- Holds a beam splitter and a photodiode, which measure each flash of a lamp inside a dark optical housing.
- Datum: midway between two screw holes on the housing's inner wall; x along the wall, y away from it, z up.
- The holes are 3.4 mm, at z = ±5. The screws come from outside and reach 6 mm past the wall.
- The beam is about 10 mm across. It travels towards -x, falling 13.6°, and passes x = 9, y = 16, z = 15.7.
- Splitter: glass, 20 x 20 x 1 mm, upright and at 45°, turning part of the beam towards the wall.
- Photodiode: 9 mm across and 6 mm long, with leads at its back.
- Another beam passes above: stay below z = 24.
- No load beyond the glass. Stray reflections must be kept down.
- 1,200 a year.

Splitter and diode must keep their places to each other, so one milled aluminium block carries both, black anodised against reflections.

A shelf at z = 3 reaches 25 mm from the wall. The splitter stands on it, cemented against a 3 mm high fence at 45°. Its top is at z = 23, under the upper beam, and the fence ends at z = 6, below the main one.

The diode's face is 7.5 mm from the splitter. The beam falls 7.5 x tan 13.6° = 1.8 mm on that way, so the diode's axis is at z = 13.8, within 0.1 mm of the beam, and not at the splitter's 15.7. It is cemented in a 9.1 mm bore through a 6 mm wall. That wall stands 2.5 mm off the housing, which leaves its leads a way out.

Two M3 threads in the back take the screws: the lower is blind, 7 mm deep, and the upper goes through.

The model, in build123d:

```python
"""Reference mount."""

from functools import cache
from math import radians, tan
from build123d import *

UP = (0, 0, 1)
FRONT = (0, -1, 0)
CUT = Mode.SUBTRACT
PITCH = {3: 0.5, 4: 0.7, 5: 0.8, 6: 1, 12: 1}
DIODE_D = 9
MONO_WALL = 5
MIDDLE = 40
BEAM = 19
BEAMS = (MIDDLE - BEAM, MIDDLE + BEAM)
SPLITTER_AT = (9, BEAMS[0] - MONO_WALL, 3)
REFERENCE_DIODE = (9, 2.5, 13.8)


def slope(degrees):
    return tan(radians(degrees))


def at(point, way=UP):
    return Location(Plane(point, z_dir=way))


def pad(x, y, z, r=0, mode=Mode.ADD, taper=0):
    """A rectangle between bounds with corners of radius r, extruded from z[0] to z[1]."""
    with BuildSketch(Plane.XY.offset(z[0])) as outline:
        with Locations((sum(x) / 2, sum(y) / 2)):
            RectangleRounded(x[1] - x[0], y[1] - y[0], r) if r else Rectangle(x[1] - x[0], y[1] - y[0])
    extrude(outline.sketch, z[1] - z[0], taper=taper, mode=mode)


def boss(points, way, d, height, taper=0, mode=Mode.ADD):
    with Locations(*[at(p, way) for p in points]):
        stand = (Align.CENTER, Align.CENTER, Align.MIN)
        Cone(d / 2, d / 2 - height * slope(taper), height, align=stand, mode=mode) if taper else Cylinder(d / 2, height, align=stand, mode=mode)


def drill(points, way, d, depth, taper=0):
    """Holes into a face that looks toward way."""
    boss(points, -Vector(way), d, depth, taper, CUT)


def tap(points, way, d, depth):
    """Blind threads, with the core hole running on below them."""
    drill(points, way, d, depth)
    drill(points, way, d - PITCH[d], depth + 3 * PITCH[d])


@cache
def make_reference_mount():
    """A splitter on the shelf turns a part of the outgoing beam on to the lamp reference photodiode; the origin lies between the screws."""
    x, (_, back, z), shelf = (-5, 17), REFERENCE_DIODE, SPLITTER_AT[2]
    with BuildPart() as mount:
        pad(x, (0, 25), (-9, shelf))
        pad(x, (0, back + 6), (shelf, 8.5))
        pad(x, (back, back + 6), (shelf, z + 6.7))
        with BuildSketch(Plane(Pos(*SPLITTER_AT) * Rot(Z=45))):
            Polygon((-2, 1), (10, 1), (4, 7), align=None)
        extrude(amount=3)
        tap([(0, 0, -5)], FRONT, 3, 7)
        drill([(0, 0, 5)], FRONT, 3, back + 6)
        drill([REFERENCE_DIODE], FRONT, DIODE_D + 0.1, 6)
    return mount.part


result = make_reference_mount()
```
